A hand valve on a vacuum pump lets a helium leak detector be connected. Design the connection on the side of the valve's body.

- Detector side: a KF16 flange to ISO 2861, for the usual centring ring and clamp. Its face is 42 mm from the valve's axis.
- Valve side: the body is stainless steel 304, 36 mm square. In the middle of one side's width, 18 mm from the valve's axis, is a socket 20.1 mm wide and 2 mm deep. A 14 mm passage leads on from its floor.
- The passage must not narrow on its way to the detector.
- High vacuum inside and air outside: the joint to the body has to pass a helium leak test, and it is never opened.
- Nothing inside may trap gas or give it off, so no paint, zinc or sealant.
- One per pump, for 1,500 pumps a year.

Everything about this port but a slot in its foot is round, so it is turned from stainless bar in one piece, flange included. A separate flange would add a weld that has to pass the helium test.

Its foot is 20 mm wide and enters the body's socket by 2 mm. That centres it on the passage, and it is then welded to the body, which is of the same steel. A thread would trap gas and need sealant.

A foot with a plain end would trap gas too. The weld runs round its outside, and behind the weld lies a gap 0.05 mm wide and 2 mm deep, in which a plain end would shut up to 6 mm³ of air. So a slot 1 mm wide and 0.5 mm deep is milled straight across the foot's end, which opens this gap to the bore on both sides.

The bore is 14 mm throughout, like the body's passage. The wall is 3 mm at the foot and 1.75 mm in the 17.5 mm neck below the flange.

The flange follows the standard: 30 mm outside, a 3 mm rim with a 15° back for the clamp, and a recess of 17.2 × 2.5 mm for the centring ring. The face stands 24 mm above the body's side, which with the foot makes the part 26 mm long.

It is passivated before welding, because acid would stay in the gap behind the weld. Argon in the bore keeps the inside bright during welding, which leaves bare, clean steel to the vacuum.

The part in OpenSCAD (millimetres):

```openscad
// Test port. z = 0 lies on the body's side, 18 mm from the valve's axis, and z runs outward to the detector.

$fn = 96;

KF16 = [30, 17.2];  // ISO 2861: outside, recess
KF_RIM = 3;
KF_RECESS = 2.5;
KF_TAPER = tan(15);
VALVE_W = 36;
VALVE_PIPE = 20;
VALVE_PORT_H = 42;
VALVE_BORE = 14;
SOCKET_DEPTH = 2;
VENT_W = 1;  // slot across the foot's end, which vents the gap behind the weld
VENT_DEPTH = 0.5;

face = VALVE_PORT_H - VALVE_W / 2;
bore = VALVE_BORE / 2;

// Half section of a KF flange that looks along +z, from the tube's outside round to the floor of the recess.
function kf_flange(size, tube, face) =
    let (r = size[0] / 2, recess = size[1] / 2, back = face - KF_RIM)
    [
        [tube / 2, back - (r - tube / 2) * KF_TAPER],
        [r, back],
        [r, face],
        [recess, face],
        [recess, face - KF_RECESS]
    ];

module port() {
    difference() {
        rotate_extrude()
            polygon(concat(
                [
                    [bore, -SOCKET_DEPTH],
                    [VALVE_PIPE / 2, -SOCKET_DEPTH],
                    [VALVE_PIPE / 2, face - 9],
                    [8.75, face - 8]
                ],
                kf_flange(KF16, 17.5, face),
                [[bore, face - KF_RECESS]]
            ));
        translate([-VALVE_PIPE / 2 - 1, -VENT_W / 2, -SOCKET_DEPTH - 1])
            cube([VALVE_PIPE + 2, VENT_W, VENT_DEPTH + 1]);
    }
}

port();
```
